- Spaces eight spring wires under the circuit board of a network socket, during soldering and in use.
- Datum: middle of the board's front edge, on its underside.
- The wires are 0.45 mm square, at 1.02 mm pitch across the board. Their tails enter it alternately 4.1 and 2.8 mm behind the edge, the outermost 3.57 mm either side of the middle. Looking forward with the board's upper face up, the rightmost tail is one of those 4.1 mm behind.
- Below the board the tails run straight down, then bend forward. The bend starts 1.97 mm down on the rear four and 1.28 mm down on the front four.
- The wires then rise forward at 28 degrees. At the board's edge their centres are 1.45 mm below it.
- From the bend onward they must flex freely without touching each other.
- Room: 2.7 mm deep, 9.7 mm wide, 6.5 mm back from the edge.
- The tails are soldered on the board's upper face. V-0 plastic.
- One million a year.

Solder heat travels down the tails, so I choose PBT with 30% glass, V-0. The part is a plate 5.3 x 9.4 x 1.4 mm, lying wholly under the board and away from the solder.

Each tail presses into a 0.40 mm square hole, 0.05 mm smaller than the wire. The grip is only 0.8 mm long. The front wires start to bend at 1.28 mm, so a hole through the full 1.4 mm would clamp the start of their bend.

Below the grip, a groove 0.6 mm wide and 0.6 mm deep runs from each hole to the front edge. There the top of a rising wire is about 1.2 mm below the board, inside the plate's thickness, so it needs the groove. The 0.42 mm webs between grooves keep neighbours apart.

Holes and grooves all open in one direction, which suits a plain two-plate mould.

The model, in CadQuery:

```python
"""Contact holder. X runs forward and Z up; the middle of the board's front edge, on its underside, is at (19.8, 0, 14.4)."""

import cadquery as cq

PITCH = 1.02
PIN_Y = {n: (n - 4.5) * PITCH for n in range(1, 9)}
BOARD_Z = 14.4
TONGUE_END = 19.8
WIRE = 0.45  # IEC 60603-7: 0.45 to 0.495 wide
TAIL_X = {"long": 15.7, "short": 17.0}
SPRING_OF = {n: "long" if n % 2 else "short" for n in PIN_Y}
HOLDER_W, HOLDER_REAR, HOLDER_Z = 9.4, 14.5, 13.0
GRIP_L, GRIP = 0.8, 0.05  # the holder grips only the straight tails, so that the wires flex from the bend onward
GROOVE_W = 0.6  # the wires lie free in it

tails = [(TAIL_X[SPRING_OF[n]], y) for n, y in PIN_Y.items()]

holder = cq.Workplane("XY", origin=(HOLDER_REAR, 0, HOLDER_Z)).box(
    TONGUE_END - HOLDER_REAR, HOLDER_W, BOARD_Z - HOLDER_Z, centered=(False, True, False)
)
holder = holder.cut(
    cq.Workplane("XY", origin=(0, 0, HOLDER_Z))
    .pushPoints(tails)
    .rect(WIRE - GRIP, WIRE - GRIP)
    .extrude(BOARD_Z - HOLDER_Z)
)
for x, y in tails:  # a groove keeps each rising wire apart from its neighbours
    groove = cq.Workplane("XY", origin=(x - GROOVE_W / 2, y, HOLDER_Z)).box(
        TONGUE_END - x + GROOVE_W / 2, GROOVE_W, BOARD_Z - GRIP_L - HOLDER_Z, centered=(False, True, False)
    )
    holder = holder.cut(groove)

result = holder
```
